- Job: the visible frame of a round keypad on a robot's wrist. It carries the keypad's circuit board and closes the opening.
- Datum: the housing's flat outer face and the centre of its window. Heights count outward.
- Housing: window 56 mm across in a ledge 2.8 mm thick. Behind the ledge the opening is 58.4 mm across for 3 mm. The flat face is 76 mm across at its narrowest.
- Board: 51 mm across, top at -3.5 mm, held to this part by two 2.2 mm tapping screws at 11.8 mm either side of centre.
- Rubber key mat: 51 mm across, upper face at +3 mm, with two 4.8 mm holes on the screws' centres for this part's bosses.
- Eight 8 mm keys on a 38 mm circle, the first 22.5° from the screws' line, reaching +6 mm. A 16 mm lamp in the centre reaches +7 mm.
- Finger presses and knocks, indoors. Depots must be able to remove it from outside.
- 1,000 a year.

The keypad has to go in and come out from outside, with no screws in view, so the bezel snaps into the window. I mould it in black PC-ABS, which is tough enough for flexing catches.

Two 12 mm wide tongues carry 0.4 mm barbs that catch under the 2.8 mm ledge on a 45° ramp, so the bezel can be prised out again. They are only 0.9 mm thick, because they are short and still have to bend. Two plain tongues at right angles to them centre it. The barbs are undercuts, so the mould needs two slides.

In a round window the tongues alone would let the bezel turn, so a hand could turn the keys out of place and twist the leads behind the board. One plain tongue, at +y in the model, therefore has a rib 2.8 mm wide that stands out 0.8 mm below the shoulder. I ask the housing's designer for a notch to take it, through the ledge on that side, 3 mm wide and cut 2.5 mm outward from the window's edge. The keypad then turns less than 1° either way, and the bezel covers the notch. Without the notch the bezel can't seat.

The top is 2 mm thick, with its underside at +3 mm, where the mat bears. Its rim is 68 mm across and slopes inward, so it fits the flat face and sheds knocks. Key and lamp holes are 0.4 mm larger than what passes through them. Two bosses reach down to the board at -3.5 mm, with 1.75 mm holes for the tapping screws.

The model, in FreeCAD:

```python
"""Keypad bezel."""

import math
import FreeCAD as App
import Part
from FreeCAD import Vector

LAND = 2.8
BARREL_R = 55
KEYPAD_WINDOW_R = 28
TONGUE_W = 12
SNAP_PLAY = 0.15
CATCH_PLAY = 0.05
SHORT_BARB, SHORT_TONGUE_T = 0.4, 0.9  # short tongues are thinner, to strain under 3 %
KEYPAD_R, KEYPAD_H, KEYPAD_T, KEYS, KEY_R, KEY_D, LAMP_D, KEYPAD_SCREW_R = 34, 5, 2, 8, 19, 8, 16, 11.8
WRIST_BOARD_Z = -3.5
TURN_RIB_W, TURN_RIB_H = 2.8, 0.8  # the rib enters a notch in the window's edge, and stops the bezel turning
ORIGIN = Vector(0, 0, 0)
UP, DOWN = Vector(0, 0, 1), Vector(0, 0, -1)


def polar(r, angle):
    return r * math.cos(math.radians(angle)), r * math.sin(math.radians(angle))


def circle_of(r, count, first=0):
    return [polar(r, first + 360 * k / count) for k in range(count)]


def profile(*points):
    """The half section of a round piece through (r, z)."""
    outline = [Vector(r, 0, z) for r, z in points]
    return Part.Face(Part.makePolygon(outline + outline[:1]))


def drill(points, z, d, depth, direction=DOWN):
    """Holes that begin at height z and run along the direction."""
    return [Part.makeCylinder(d / 2, depth, Vector(x, y, z), direction) for x, y in points]


def drafted_block(y, length, width, top, height, draft=1):
    """A block centred on (0, y) that narrows downwards from its top."""
    def outline(inset, z):
        a, b = length / 2 - inset, width / 2 - inset
        return Part.makePolygon([Vector(-a, y - b, z), Vector(a, y - b, z), Vector(a, y + b, z),
                                 Vector(-a, y + b, z), Vector(-a, y - b, z)])

    inset = height * math.tan(math.radians(draft))
    return Part.makeLoft([outline(0, top), outline(inset, top - height)], True, True)


def tongue(r, top, ledge, barb):
    """The section of a tongue that enters a window of radius r. Its shoulder bears on the ledge; its barb catches under it on a 45 degree ramp, and can be prised out."""
    tip = -ledge - 2.5 if barb else 0.5 - ledge
    inner = r - SNAP_PLAY - SHORT_TONGUE_T
    catch = [(r + out, -ledge - CATCH_PLAY - out) for out in (-SNAP_PLAY, barb)] if barb else []
    return profile((r + 0.7 + top / 100, top), (r + 0.7, 0), (r - SNAP_PLAY, 0), *catch,
                   (r - 0.3, tip), (inner, tip), (inner - 0.1 - top / 100, top))


def tongue_slab(top):
    """What a tongue along x is cut from: its sides have draft."""
    return drafted_block(0, 4 * BARREL_R, TONGUE_W, top, top + LAND + 3)


def tongues(r, top, ledge=LAND, barb=SHORT_BARB):
    """Two barbed tongues along x and two plain ones along y, for a round window."""
    solids = []
    for turn, catch in ((0, barb), (90, 0)):
        ring = tongue(r, top, ledge, catch).rotated(ORIGIN, UP, 45).revolve(ORIGIN, UP, 360)
        solids += ring.common(tongue_slab(top).rotated(ORIGIN, UP, turn)).Solids
    return solids


def key_places():
    return circle_of(KEY_R, KEYS, 180 / KEYS)


ceiling = KEYPAD_H - KEYPAD_T
bezel = profile((0, KEYPAD_H), (KEYPAD_R - 4, KEYPAD_H), (KEYPAD_R - 1, ceiling), (KEYPAD_R, 0),
                (KEYPAD_R - 2, 0), (KEYPAD_R - 3.5, ceiling), (0, ceiling)).revolve(ORIGIN, UP, 360)
rib_r = KEYPAD_WINDOW_R - SNAP_PLAY + TURN_RIB_H  # just inside the shoulder's edge, so that it needs no slide
rib = drafted_block(rib_r - 0.6, TURN_RIB_W, 1.2, 0.5, 2.5)
posts = [Part.makeCone(2.2, 2.3, ceiling - WRIST_BOARD_Z, Vector(x, y, WRIST_BOARD_Z))
         for x, y in circle_of(KEYPAD_SCREW_R, 2)]
bezel = bezel.multiFuse(tongues(KEYPAD_WINDOW_R, ceiling) + [rib] + posts).removeSplitter()

holes = drill(circle_of(KEYPAD_SCREW_R, 2), WRIST_BOARD_Z, 1.75, ceiling - WRIST_BOARD_Z + 0.3, UP)
holes += drill(key_places(), KEYPAD_H, KEY_D + 0.4, KEYPAD_T)
holes += drill([(0, 0)], KEYPAD_H, LAMP_D + 0.4, KEYPAD_T)

result = bezel.cut(holes).removeSplitter()
Part.show(result)
```
